- Protects two motor driver boards on the back of a powered ankle, and keeps fingers from its crank.
- Datum: the frame's back face, at the boards' centre; y up, z rearward.
- Below y −26 the frame's back is open between its side plates, which stand 54 mm apart. The guard may reach in there.
- Boards: 49 mm square, 1.6 mm thick, undersides at z 6 and 17.6.
- Standoffs on a 43 mm square end at z 29.2, with M2.5 threads.
- Each board has power sockets up to 12.4 mm wide and 5.2 mm high at the middle of its left and right edges, plugged in after the cover is on. Thin leads leave 11 to 15 mm above and below them, plugged in before.
- Crank: axis across the leg at y −40.3, z −31.5. It sweeps a 32 mm radius past the back face, within 17 mm of the middle.
- Two thin leads pass below and need holding.
- The boards give off heat. Drips from above. 5 a year.

A box with a curved guard under it would take two bent sheets or a mould. Sintered PA12 makes it in one piece.

The box is 57 mm square with 1.6 mm walls. Windows with 0.7 mm of play let the power plugs in from outside. Slits that are open toward the frame let the cover slide over leads already plugged in. Five slots in the rear face pass warm air, and a 3 mm eave above them sheds drips.

The apron follows the crank at 33.2 mm radius, about 1.2 mm outside its sweep. From behind, no gap opens and closes on a finger. From below one does: with the toes down the crank has swung up, and a fingertip fits through the 16 mm between the apron's lower edge and the foot. As the toes rise, the crank comes down to within 3 mm of the apron and crushes it. The foot and its link need that room, so the rear face carries a hand-crushing warning, 10 mm high, under the slots: a triangle with an exclamation mark, and beside it a hand between two jaws. It is sunk 0.6 mm into the 1.6 mm wall and painted yellow, to stand out from the black-dyed cover. The sign keeps no finger out, so before anyone reaches in there the power must be off and the foot free of all load: without power the ankle still sinks under weight, and moves the crank. The apron is 46 mm wide, to cover the crank's 34 mm, and three ribs tie its 2 mm skin to the box. Two pairs of slots in the lower wall take cable ties for the thin leads.

CAD program (build123d, mm):

```python
"""Driver cover. Its apron follows the sweep of the crank, and keeps fingers off it from behind; from below the crank can be reached, and a sign on the rear face warns of it"""

import math
from build123d import *

CLEAR = {2: 2.4, 2.5: 2.9, 3: 3.4, 4: 4.5, 5: 5.5, 6: 6.6, 8: 9}
COUNTER = (16, -63.3)  # the shaft that drives the crank, forward and up from the motor's axis; CRANK, BACK and DRIVER_Z are measured from there too
MODULE = 1.25
GEAR_TEETH = 12
SECTOR_TEETH = 72
CRANK = (COUNTER[0] - MODULE * (GEAR_TEETH + SECTOR_TEETH) / 2, COUNTER[1])
TIE_W = 2.5
TIE_BAR = (5, 1.6)
COVER_TIE = (12, 22)
BACK = -68
PCB = 1.6
DRIVER_HOLE = 21.5
DRIVER_Z = -23
LOW_STANDOFF = 6
HIGH_STANDOFF = 10
COVER, COVER_WALL, COVER_EAVE, PLUG_PLAY, LEAD_SLIT = 57, 1.6, 3, 0.7, (11, 15)
APRON_R, APRON_T, APRON_HALF, APRON_FROM, APRON_TO, APRON_RIB = 33.2, 2, 23, 160, 206, 14  # about the crank's axis
WARNING_Y, WARNING_SINK = -20, 0.6  # the sign's middle, under the slots; its sunk parts are painted yellow
CONNECTORS = {"XT60": (15.6, 12, 8.2, 9), "XT30": (10.2, 9, 5.2, 9), "MR30": (12.4, 10, 5.2, 9), "SH6": (8, 4.3, 2.9, 2.5), "SH5": (7, 4.3, 2.9, 2.5), "SH4": (6, 4.3, 2.9, 2.5), "PH4": (12, 7.6, 5.2, 3)}


def polar(r, degrees, about=(0, 0)):
    return (about[0] + r * math.cos(math.radians(degrees)), about[1] + r * math.sin(math.radians(degrees)))


def square_of(side, about=(0, 0)):
    return [(about[0] + i * side / 2, about[1] + j * side / 2) for i in (-1, 1) for j in (-1, 1)]


UP = (Align.CENTER, Align.CENTER, Align.MIN)


def rods(points, d, z0, z1, mode=Mode.ADD):
    with Locations(*[(x, y, min(z0, z1)) for x, y in points]):
        Cylinder(d / 2, abs(z1 - z0), align=UP, mode=mode)


def holes(points, d, z0, z1):
    rods(points, d, z0, z1, Mode.SUBTRACT)


def block(x0, x1, y0, y1, z0, z1, mode=Mode.ADD):
    with Locations(((x0 + x1) / 2, (y0 + y1) / 2, (z0 + z1) / 2)):
        Box(abs(x1 - x0), abs(y1 - y0), abs(z1 - z0), mode=mode)


def raised(sketch, z0, z1, mode=Mode.ADD):
    extrude(sketch.moved(Pos(0, 0, z0)), amount=z1 - z0, dir=(0, 0, 1), mode=mode)


def rounded(points, radius):
    """A polygon with round corners; a third number in a point is that corner's own radius."""
    with BuildSketch() as outline:
        with BuildLine():
            Polyline(*[p[:2] for p in points], close=True)
        make_face()
        for p in points:
            if r := p[2] if len(p) > 2 else radius:
                fillet(outline.vertices().sort_by_distance((*p[:2], 0))[0], r)
    return outline.sketch if outline.sketch.faces()[0].normal_at().Z > 0 else Sketch([-outline.sketch.faces()[0]])


def plate(length, width, radius, at=(0, 0)):
    with BuildSketch() as outline:
        with Locations(at):
            RectangleRounded(length, width, radius)
    return outline.sketch


COVER_H = LOW_STANDOFF + 2 * (PCB + HIGH_STANDOFF)

(width, _, height, _), axis = CONNECTORS["MR30"], (CRANK[1] - DRIVER_Z, BACK - CRANK[0])
decks = [LOW_STANDOFF + PCB + k * (HIGH_STANDOFF + PCB) for k in (0, 1)]
on_apron = lambda angle: polar(APRON_R + APRON_T / 2, angle - 90, axis)
with BuildSketch() as apron:
    SlotArc(CenterArc(axis, APRON_R + APRON_T / 2, APRON_FROM - 90, APRON_TO - APRON_FROM), APRON_T)
with BuildSketch() as rib:
    add(rounded([on_apron(APRON_FROM), (COVER_WALL / 2 - COVER / 2, 1), (COVER_WALL / 2 - COVER / 2, APRON_RIB), on_apron(APRON_TO - 10)], 0))
    with Locations(axis):
        Circle(APRON_R + APRON_T / 4, mode=Mode.SUBTRACT)
with BuildSketch() as warning:  # hand crushing, 10 high: a triangle in which an exclamation mark is left standing, and a hand between two jaws
    add(rounded([polar(7, angle, (-7, -1.5)) for angle in (90, 210, 330)], 0.5))
    for length, y in ((4.2, 0.1), (1.4, -3.5)):
        add(plate(1.4, length, 0.6, (-7, y)), mode=Mode.SUBTRACT)
    for y in (-4.4, 4.4):
        add(plate(4, 1.2, 0.3, (4, y)))  # jaw
    for y in (-2.4, -0.8, 0.8, 2.4):
        add(plate(7, 1, 0.4, (5.5, y)))  # finger
    add(plate(5, 6.2, 1, (9.5, 0)))  # palm
    with Locations((9, 3.2)):
        SlotOverall(4, 1.2, rotation=130)  # thumb
with BuildPart() as cover:
    raised(plate(COVER, COVER, 5), 0.3, COVER_H + COVER_WALL)
    fillet(cover.edges().group_by(Axis.Z)[-1], 1.5)
    raised(plate(COVER - 2 * COVER_WALL, COVER - 2 * COVER_WALL, 5 - COVER_WALL), 0, COVER_H, Mode.SUBTRACT)
    block(5 - COVER / 2, COVER / 2 - 5, COVER / 2 - COVER_WALL, COVER / 2, COVER_H, COVER_H + COVER_WALL + COVER_EAVE)  # sheds drips past the vents
    extrude(Plane.YZ * apron.sketch, amount=APRON_HALF, both=True)
    for x in (APRON_T / 2 - APRON_HALF, 0, APRON_HALF - APRON_T / 2):
        extrude(Plane.YZ.offset(x) * rib.sketch, amount=APRON_T / 2, both=True)
    for z in decks:  # the power plugs go in from outside
        block(-COVER, COVER, -width / 2 - PLUG_PLAY, width / 2 + PLUG_PLAY, z - PLUG_PLAY, z + height + PLUG_PLAY, Mode.SUBTRACT)
    for s in (-1, 1):
        block(-COVER, COVER, s * LEAD_SLIT[0], s * LEAD_SLIT[1], 0, decks[-1] + CONNECTORS["SH6"][2] + PLUG_PLAY, Mode.SUBTRACT)
    holes(square_of(2 * DRIVER_HOLE), CLEAR[2.5], COVER_H, COVER_H + COVER_WALL)
    for k in range(-2, 3):
        raised(plate(30, 2.5, 1.2, (0, 6 * k)), COVER_H, COVER_H + COVER_WALL, Mode.SUBTRACT)
    raised(Pos(0, WARNING_Y) * warning.sketch, COVER_H + COVER_WALL - WARNING_SINK, COVER_H + COVER_WALL, Mode.SUBTRACT)
    with Locations(Plane.XZ.offset(COVER / 2 - COVER_WALL / 2) * Pos(0, COVER_TIE[1])):  # two pairs of slots for cable ties
        with GridLocations(2 * COVER_TIE[0], TIE_BAR[0] + 1.5, 2, 2):
            Box(TIE_W + 0.7, 1.5, 2 * COVER_WALL, mode=Mode.SUBTRACT)

result = cover.part
```
